Cover for a small fighting robot's chassis. Zero is the chassis rim, on which the cover lies; x aft from the robot's front edge, y right, z up; mm.
- Outline: 100 wide from x 13 to 59, then 56 wide to x 94; top flush at z 1.6. Chassis walls are 2 thick.
- A Ø27.5 motor bell spins through it at x 21.3.
- Motor leads, Ø1.4, pass a 9.6 wide slot in the chassis at x 19.4, y −16, with its floor at z −9.4. Keep them below z −4.9, where the bell starts.
- Hold down two gearmotors, tops at z −1.8, x 85, y ±2.5 to ±26.5, and three connectors, tops at z −6.6, round (19.4, −34).
- Hold down the battery, top at z −1, x 38 to 55, y ±22.5, through a foam pad 12 x 40 and 1.5 thick, stuck under the cover at x 46.5.
- Give access to a charging plug 9.8 wide at (67, 0) and a switch key at (72.3, 4.5).
- Pass a 5x3 lock pin at (24.6, 18.5).
- Screws: 2.5 at (17.5, ±47), 2 at (76.5, ±18.8).
- Keep it light. One a year.

Everything that this cover holds is below it, so I print it solid in ABS on its top face, and the lips, tongue and saddles grow upward without support.

It is 1.6 mm thick at the rim, round the openings and in a bar over the battery, which backs the foam pad and leaves it 1 mm. The panels between are thinned to 1 mm from below to save mass. Lips 1.2 mm deep find the side and rear walls.

A tongue 9.2 mm wide fills the lead slot down to z −6.8. That leaves 2.6 mm for the leads and keeps them 1.9 mm below the bell. Two saddles reach the gearmotors at z −1.8, and a keeper ends 0.2 mm above the connectors.

The bell's opening is 30.5 mm across, for 1.5 mm of air. One window, 10.5 x 14.5 mm, serves both plug and key. The pin's slot has 0.2 mm of play on each side. The rear screws are countersunk.

The part in build123d (millimetres):

```python
"""Lid. z = 0 is the face that lies on the tub's rim. HEIGHT and the constants that end in _Z count from the tub's underside, 14.4 lower."""

from build123d import *

DOWN = (Align.CENTER, Align.CENTER, Align.MAX)
SIDES = (-1, 1)  # left, right
BOX_W = 100
BOX_L = 59
TAIL_W = 56
TAIL_END = 94
HEIGHT = 16
LID_T = 1.6
LID_PANEL_T, LID_RIM_W = 1, 3.6  # thinned from below, for the weight limit
RIM_Z = HEIGHT - LID_T
LID_FRONT = 13  # the lid lies flush behind the wedge's crest
WALL = 2
RIB = 1.2
PLAY = 0.2  # round what drops into a printed pocket
RIB_LEAD_IN = 0.3
WINDOW_X, WINDOW_Y = 69, -1  # opening for the balance plug and the switch's key
WINDOW_L, WINDOW_W = 10.5, 14.5
LID_SCREW_D = 2.5
LID_SCREWS = [(17.5, side * 47) for side in SIDES]
LID_BOSS_D = 6
TAIL_SCREW_D = 2
TAIL_HEAD_D = 4
TAIL_SCREWS = [(76.5, side * 18.8) for side in SIDES]
WEAPON_X = 21.3
WELL_D = 30.5
WELL_WALL = 1.2
PAD_Z = 5  # the well's floor, which takes the hits
PHASE_X, PHASE_Z, PHASE_PITCH = 19.4, PAD_Z + 1.2, 3.7  # the three motor leads
LEAD_SLOT_W, LEAD_SLOT_H = 9.6, 2.6  # open to the rim; the lid's tongue closes it down to this height
BULLET_Y = -24.3
BULLET_D = 3.2
BULLET_CUP_L = 4
BULLET_SOCKET_L = 10.5
REST_T = 1.6  # of the rests, keeper and saddles for the connectors
BULLET_STOP_Y = BULLET_Y - BULLET_SOCKET_L - PLAY
REST_YS = (BULLET_Y + BULLET_CUP_L / 2, BULLET_STOP_Y + REST_T / 2)
LOCK_R = 18.8
LOCK_ANGLE = 80
LOCK_W = 5
LOCK_T = 3
AXLE_X, AXLE_Z = 85, 7.6
N20_H = 10
GEARBOX_L, CAN_L = 9, 15
BUSH_D = 4
CHEEK_T = 1.5  # side wall in front of the gearbox
GEARBOX_Y = TAIL_W / 2 - CHEEK_T
BATTERY_X = 46.5
FOAM_W = 12


def plan(inset=0.0, front=0.0):
    """The T-shaped plan of the body."""
    with BuildSketch(mode=Mode.PRIVATE) as outline:
        with Locations((front, 0)):
            Rectangle(BOX_L - front - inset, BOX_W - 2 * inset, align=(Align.MIN, Align.CENTER))
            Rectangle(TAIL_END - front - inset, TAIL_W - 2 * inset, align=(Align.MIN, Align.CENTER))
    return outline.sketch


def lock_slot(grow=0.0):
    """The plan of the lock's socket, with its wall if grown."""
    with BuildSketch(mode=Mode.PRIVATE) as slot:
        with Locations((WEAPON_X, 0)), PolarLocations(LOCK_R, 1, LOCK_ANGLE):
            Rectangle(LOCK_T + 2 * (PLAY + grow), LOCK_W + 2 * (PLAY + grow))
    return slot.sketch


with BuildPart() as lid:
    with BuildSketch():
        add(plan(front=LID_FRONT))
        with Locations((WEAPON_X, 0)):
            Circle(WELL_D / 2, mode=Mode.SUBTRACT)
        with Locations((WINDOW_X, WINDOW_Y)):
            RectangleRounded(WINDOW_L, WINDOW_W, 0.8, mode=Mode.SUBTRACT)
    extrude(amount=LID_T)

    # Thin panels; the rim, a bar over the battery and the surrounds of all openings keep the full thickness
    with BuildSketch():
        add(plan(LID_RIM_W, front=LID_FRONT + WALL))
        with Locations((WEAPON_X, 0)):
            Circle(WELL_D / 2 + WALL, mode=Mode.SUBTRACT)
        with Locations((BATTERY_X, 0)):
            Rectangle(FOAM_W, BOX_W, mode=Mode.SUBTRACT)
        with Locations((WINDOW_X, WINDOW_Y)):
            RectangleRounded(WINDOW_L + 2 * WALL, WINDOW_W + 2 * WALL, WALL, mode=Mode.SUBTRACT)
        with Locations(*LID_SCREWS, *TAIL_SCREWS):
            Circle(LID_BOSS_D / 2 + 1, mode=Mode.SUBTRACT)
        add(lock_slot(WALL), mode=Mode.SUBTRACT)
    extrude(amount=LID_T - LID_PANEL_T, mode=Mode.SUBTRACT)

    # Lips that find the side and rear walls
    with BuildSketch():
        with Locations(((LID_FRONT + BOX_L) / 2 + WALL, 0)), GridLocations(0, BOX_W - 2 * (WALL + PLAY) - RIB, 1, 2):
            Rectangle(BOX_L / 2, RIB)
        with Locations((TAIL_END - WALL - PLAY - RIB / 2, 0)):
            Rectangle(RIB, TAIL_W / 2)
    extrude(amount=-RIB)
    chamfer(lid.edges().group_by(Axis.Z)[0], RIB_LEAD_IN)

    # Tongue that closes the slot over the motor leads and keeps them under the bell
    with BuildSketch():
        with Locations((PHASE_X, -WELL_D / 2 - WELL_WALL)):
            Rectangle(LEAD_SLOT_W - 2 * PLAY, 3 * WELL_WALL, align=(Align.CENTER, Align.MIN))
        with Locations((WEAPON_X, 0)):
            Circle(WELL_D / 2, mode=Mode.SUBTRACT)
    extrude(amount=PAD_Z + LEAD_SLOT_H - RIM_Z)
    chamfer(lid.edges().group_by(Axis.Z)[0], RIB_LEAD_IN)

    # Keeper over the bullets
    with Locations((PHASE_X, REST_YS[-1], LID_T)):
        Box(3 * PHASE_PITCH - 1, REST_T, HEIGHT - PHASE_Z - BULLET_D / 2 - PLAY, align=DOWN)

    # Saddles over the gearmotors; their ends close the shaft slots
    with Locations((AXLE_X, 0, LID_T)):
        with GridLocations(0, 2 * GEARBOX_Y - GEARBOX_L - CAN_L, 1, 2):
            Box(BUSH_D + 2 * PLAY, GEARBOX_L + CAN_L - 2 * PLAY, HEIGHT - AXLE_Z - N20_H / 2, align=DOWN)

    with Locations((0, 0, LID_T)):
        with Locations(*LID_SCREWS):
            Hole(LID_SCREW_D / 2 + PLAY)
        with Locations(*TAIL_SCREWS):
            CounterSinkHole(TAIL_SCREW_D / 2 + PLAY, TAIL_HEAD_D / 2, counter_sink_angle=90)

    # Slot for the blade lock
    extrude(lock_slot(), amount=LID_T, mode=Mode.SUBTRACT)
    chamfer(lid.edges(Select.LAST).group_by(Axis.Z)[-1], RIB_LEAD_IN)

result = lid.part
```
